Inside the cross beam of a gantry, this block holds two M20 × 1.5 shock absorbers and is itself the last fixed stop for a runaway carriage; 100 are made a year. Heights count from the beam's underside. The chamber is 74 mm wide from 28.5 to 51.6 mm and 54 mm wide above that. A rail seat, 20.1 mm wide, lies in its floor at 27 mm, with 7 mm of metal for threads below. Moving screw tips pass at 55.8 mm. The carriage's end face spans 60 mm of width between 30 and 50.5 mm, and the rail, 20 mm wide and 44.5 mm high, begins just in front of the block. The absorbers' 15 mm buttons must pass beside the rail. Each absorber is 79 mm long with 12.5 mm of stroke, of which 1 mm must remain at the stop. Stopping takes 41.5 J over 11.5 mm.

The average force is 41.5 J / 11.5 mm = 3.6 kN, shared by two absorbers. Their axes lie at ±18.5 mm, which lets the buttons pass 1 mm beside the rail, and 41.5 mm high, behind the carriage's end face.

The block is milled from 6061-T6, 41.5 mm long. It is 70 mm wide below and 53 mm wide at its crown, which stops at 54.5 mm, 1.3 mm under the passing screws. It stands on a 20 mm toe in the milled rail seat and stays 0.5 mm off the extruded floor.

Three M6 screws lie in an 11 mm channel between the absorbers. At about 8 kN each they hold 3.6 kN by friction, so at the force's peak the block may slip by the holes' 0.3 mm.

There is no room for lock nuts, so an M5 set screw from each side locks an absorber. The M20 threads are cut from the back, and the front is left as an 18.5 mm bore that the button can enter.

CAD program (CadQuery, mm):

```python
"""Absorber block. Its toe lies in the rail's seat, and its face toward +x is the fixed stop."""

import cadquery as cq

CLEAR = {3: 3.4, 4: 4.5, 5: 5.5, 6: 6.6}
LEAD_IN = 0.5

BELT_SEAT = 27
RAIL_W = 20
STOP_L = 18
STOP_Z = (29, 50.5)
STOP_TOE = 23.5
STOP_TOE_TOP = 36
ABSORBER_D = 20
ABSORBER_PITCH = 1.5
ABSORBER_Y, ABSORBER_Z = 18.5, 41.5
MOUNT_L, MOUNT_W, MOUNT_SHOULDER = STOP_L + STOP_TOE, 70, 51  # the absorber block
CROWN_W, CROWN_TOP, CHANNEL_W = 53, 54.5, 11  # its crown stays under the moving screw tips; the heads of its own M6 screws lie in the channel
MOUNT_SCREWS = [(-STOP_L / 2, 0), (6, 0), (17, 0)]
MOUNT_THREADS = [(ABSORBER_Z, -ABSORBER_Y), (ABSORBER_Z, ABSORBER_Y)]
MOUNT_THREAD_L = 32  # tapped length
LOCK_X = -4
LOCK_D = 5
LOCK_WALL = MOUNT_W / 2 - ABSORBER_Y - ABSORBER_D / 2
LOCK_DEPTH = LOCK_WALL + ABSORBER_PITCH


def block(width, bottom, top):
    return cq.Workplane("XY", origin=(-STOP_L, 0, bottom)).box(
        MOUNT_L, width, top - bottom, centered=(False, True, False)
    )


lock = (
    cq.Workplane("XZ", origin=(LOCK_X, MOUNT_W / 2, ABSORBER_Z))
    .circle(LOCK_D / 2)
    .extrude(LOCK_DEPTH)
)

result = (
    block(MOUNT_W, STOP_Z[0], MOUNT_SHOULDER)
    .union(block(CROWN_W, MOUNT_SHOULDER, CROWN_TOP))
    .union(block(RAIL_W, BELT_SEAT, STOP_Z[0]))
    .cut(block(CHANNEL_W, STOP_TOE_TOP, CROWN_TOP))
    # mounting screws
    .copyWorkplane(cq.Workplane("XY", origin=(0, 0, STOP_TOE_TOP)))
    .pushPoints(MOUNT_SCREWS)
    .hole(CLEAR[6], STOP_TOE_TOP - BELT_SEAT)
    # absorber threads, with the core drilled through
    .copyWorkplane(cq.Workplane("ZY", origin=(-STOP_L, 0, 0)))
    .pushPoints(MOUNT_THREADS)
    .hole(ABSORBER_D - ABSORBER_PITCH, MOUNT_L)
    .copyWorkplane(cq.Workplane("ZY", origin=(-STOP_L, 0, 0)))
    .pushPoints(MOUNT_THREADS)
    .cskHole(ABSORBER_D, ABSORBER_D + 2 * LEAD_IN, 90, MOUNT_THREAD_L)
    # lock screws
    .cut(lock)
    .cut(lock.mirror("XZ"))
)
```
